A flying toy car carries its battery in the belly, under the circuit board. We need the frame between them, 100,000 a year.

Heights from the floor, y from the car's centre, nose negative, mm.

- Cell: 45 × 24 × 9, 19 g, centred on y 5.5. Leave 47 × 26 × 10 for swelling, except at the upper edges. Foam on the door pushes it up. It warms in flight.
- Door: inner face at 15.5, side ribs up to 17.2. Its 2 mm hinge pins lie at y 31.5, height 14.5, out to x ±16.2, in saddles open at the top (17.9). Close them.
- Battery plug and lead: ahead of the cell. Plug and socket together are 15 × 4.4 × 8 (across, along, high), centred on y −24.5, height 21.2. The cell's two wires, 1.8 thick, leave its front end at x 9.6, heights 19.7 and 22.7. The socket hangs on a flying lead from the board, whose slack loops out forward, no lower than 18.8.
- Board: underside at 30.3, screws at x ±16.7, y −18 and 2, over posts that end at 27.2.
- Two more posts: x ±18.2, y 27.4, height 21.

In a frontal crash, stopped from 1.9 m/s in 3 mm, the cell pushes forward with 11 N on average.

One moulding can do three jobs here: hold the cell, carry the board and lock the hinge. PP is light and tough, and 0.75 mm walls are enough for a 19 g cell.

The roof is at 27.2 mm, which leaves 10 mm over the door's ribs for a swollen cell. A 45° bevel, 1.6 mm high at the sides and 0.8 mm at the ends, runs round the seat in the roof. The foam pushes the cell up into it and so centres it.

Ahead of the cell stands a bulkhead, 1 to 1.2 mm thick and as wide as the bay. It spreads the 11 N over most of the cell's end and keeps the plug out of its way. A notch lets the lead through.

Heat has to leave, so wide gaps cut sides and roof into three hoops.

Four ears lie on the board's posts and raise the board to 30.3 mm, so its screws hold the box too. Two fingers at the rear reach down into the saddles over the hinge pins, each with an ear for its own screw.

CAD program (build123d, mm):

```python
"""Battery box."""

import math
from build123d import *

THIN = 0.75
PLATE = 1
DRAFT = 1
SLIM_DRAFT = 0.6
CLEAR = 1.55
BOSS_D = 3
BELLY = 14.5
CELL = (24, 45, 9)
CELL_Y = 5.5
BAY_W, BAY_Y, BAY_TOP, COAMING_TOP = 26, (-27, 29), 27.2, 17.9
BULKHEAD, BULKHEAD_T, BAY_BEVEL, DOOR_RIB_TOP = -18, 1.2, 1.6, 17.2  # behind the bulkhead and over the door's ribs, 47 x 26 x 10 are free for a swollen cell; the plugs lie ahead of it
BAY_NOTCHES, BAY_SILL = [(-29, -20.9), (-14.5, -1), (5.2, 25.5)], 18.6
DOOR_HALF = 14
HINGE_Y = 31.5
HINGE_PIN_D = 2
HINGE_PIN_END = 16.2
LUG_X = (14.3, 17.3)
BOX_SCREWS, BOX_SCREW_Z = [(-18.2, 27.4), (18.2, 27.4)], 21
BOARD_Z = BAY_TOP + 3.1
BOARD_SCREWS = [(x, y) for y in (-18, 2) for x in (-16.7, 16.7)]
CELL_SOCKET_AT = (-3, -24.5, 21.2)
CELL_PITCH = 3
CELL_NOTCH = (7.6, 11.6)
CUT = Mode.SUBTRACT


def lean(height, draft=DRAFT):
    return abs(height) * math.tan(math.radians(draft))


def peg(places, d, free, root, mode=Mode.ADD, draft=DRAFT, lead=0):
    """Round bosses or cored holes along z: d across at height free, and wider toward root. lead chamfers a boss's free end or a hole's mouth."""
    way, r0, r1 = math.copysign(1, root - free), d / 2, d / 2 + lean(root - free, draft)
    start = [(r0 - lead, free), (r0, free + way * lead)] if lead and mode == Mode.ADD else [(r0, free)]
    end = [(r1, root - way * lead), (r1 + lead, root)] if lead and mode == CUT else [(r1, root)]
    turned([(0, free), *start, *end, (0, root)], places, mode)


def turned(outline, places=((0, 0),), mode=Mode.ADD):
    """Bodies of revolution about upright axes, from an outline of (radius, z)."""
    body = Solid.revolve(Face(Wire.make_polygon([(r, 0, z) for r, z in outline])), 360, Axis.Z)
    add([body.moved(p if isinstance(p, Location) else Pos(p[0], p[1], 0)) for p in places], mode=mode)


def drafted(sketch, root, free, mode=Mode.ADD, draft=DRAFT):
    """Extrudes a sketch from height root to height free, narrowing on the way."""
    faces = [face.moved(Pos(0, 0, root)) for face in sketch.faces()]
    extrude([face if face.normal_at().Z * (free - root) > 0 else -face for face in faces], amount=abs(free - root), taper=draft, mode=mode)


def block(xs, ys, free, root, mode=Mode.ADD, draft=DRAFT, r=0):
    """A rib, pad or pocket that spans xs and ys at height free, and is wider toward root."""
    more = lean(root - free, draft)
    size = (abs(xs[1] - xs[0]) + 2 * more, abs(ys[1] - ys[0]) + 2 * more)
    with BuildSketch() as plan, Locations((sum(xs) / 2, sum(ys) / 2)):
        RectangleRounded(*size, r + more) if r else Rectangle(*size)
    drafted(plan.sketch, root, free, mode, draft)


def about(middle, size):
    return middle - size / 2, middle + size / 2


def twin(a, ra, b, rb):
    """Two circles and what lies between their tangents."""
    way, side = math.atan2(b[1] - a[1], b[0] - a[0]), math.acos((ra - rb) / math.dist(a, b))
    on = lambda c, r, t: (c[0] + r * math.cos(way + t), c[1] + r * math.sin(way + t))
    with BuildSketch() as plan:
        with BuildLine():
            ThreePointArc(on(a, ra, side), on(a, ra, math.pi), on(a, ra, -side))
            Line(on(a, ra, -side), on(b, rb, -side))
            ThreePointArc(on(b, rb, -side), on(b, rb, 0), on(b, rb, side))
            Line(on(b, rb, side), on(a, ra, side))
        make_face()
    return plan.sketch


def bay_notches():
    """The gaps between the battery box's three hoops, which let the cell's heat out, and the one ahead of them, which takes the slack of the flying lead."""
    with BuildPart() as gaps:
        for ys in BAY_NOTCHES:
            block(about(0, BAY_W + 3), ys, BAY_SILL, BAY_TOP + PLATE)
    return gaps.part


rim = BELLY + PLATE + 0.05
with BuildPart() as seat:  # the pads push the cell up into this bevel, which centres it; a larger cell sits a little lower
    block(about(0, BAY_W + 0.6), (BULKHEAD - 0.4, BAY_Y[1] + 0.3), BAY_TOP - BAY_BEVEL, BAY_TOP, draft=0)
    block(about(0, BAY_W - 2 * BAY_BEVEL + 0.1), about(CELL_Y, CELL[1] + 0.4), BAY_TOP, BAY_TOP - BAY_BEVEL, CUT, 45)
with BuildPart() as box:
    block(about(0, BAY_W + 2 * THIN), (BAY_Y[0] - THIN, BAY_Y[1] + THIN), BAY_TOP + THIN, rim, r=1, draft=SLIM_DRAFT)
    for x, y in BOARD_SCREWS:
        drafted(twin((x, y), 2, (math.copysign(BAY_W / 2, x), y), 2.7), BAY_TOP, BAY_TOP + 2 * THIN, draft=0)
    peg(BOARD_SCREWS, BOSS_D + 0.3, BOARD_Z, BAY_TOP)
    for side, (x, y) in zip((-1, 1), BOX_SCREWS):  # fingers that shut the hinge's saddles, each with an ear
        block((side * (LUG_X[0] + 0.1), side * HINGE_PIN_END), (BAY_Y[1] - 3, HINGE_Y + 1.2), BOX_SCREW_Z + PLATE, COAMING_TOP)
        block((side * (LUG_X[0] + 0.15), side * (HINGE_PIN_END - 0.05)), about(HINGE_Y, HINGE_PIN_D - 0.2), rim, COAMING_TOP)
        block((side * BAY_W / 2, side * (DOOR_HALF + 1)), (BAY_Y[1] - 2.9, BAY_Y[1]), BOX_SCREW_Z + PLATE, COAMING_TOP)
        drafted(twin((x, y), 1.8, (side * (HINGE_PIN_END + 0.3), y + 0.4), 1.7), BOX_SCREW_Z, BOX_SCREW_Z + PLATE, draft=0)
    peg(BOX_SCREWS, CLEAR, BOX_SCREW_Z, BOX_SCREW_Z + PLATE, CUT, 0)
    block(about(0, BAY_W), BAY_Y, BAY_TOP, rim, CUT, SLIM_DRAFT, 0.3)
    block(about(0, BAY_W + 0.4), (BULKHEAD - BULKHEAD_T + 0.1, BULKHEAD - 0.1), DOOR_RIB_TOP + 0.2, BAY_TOP, draft=SLIM_DRAFT)  # it stops the cell's end in a crash, all but the lead's notch
    add(seat.part)
    block(CELL_NOTCH, about(BULKHEAD, 4), CELL_SOCKET_AT[2] + CELL_PITCH, rim, CUT)
    peg(BOARD_SCREWS, CLEAR, BAY_TOP, BOARD_Z, CUT, 0)
    add(bay_notches(), mode=CUT)

result = box.part
```
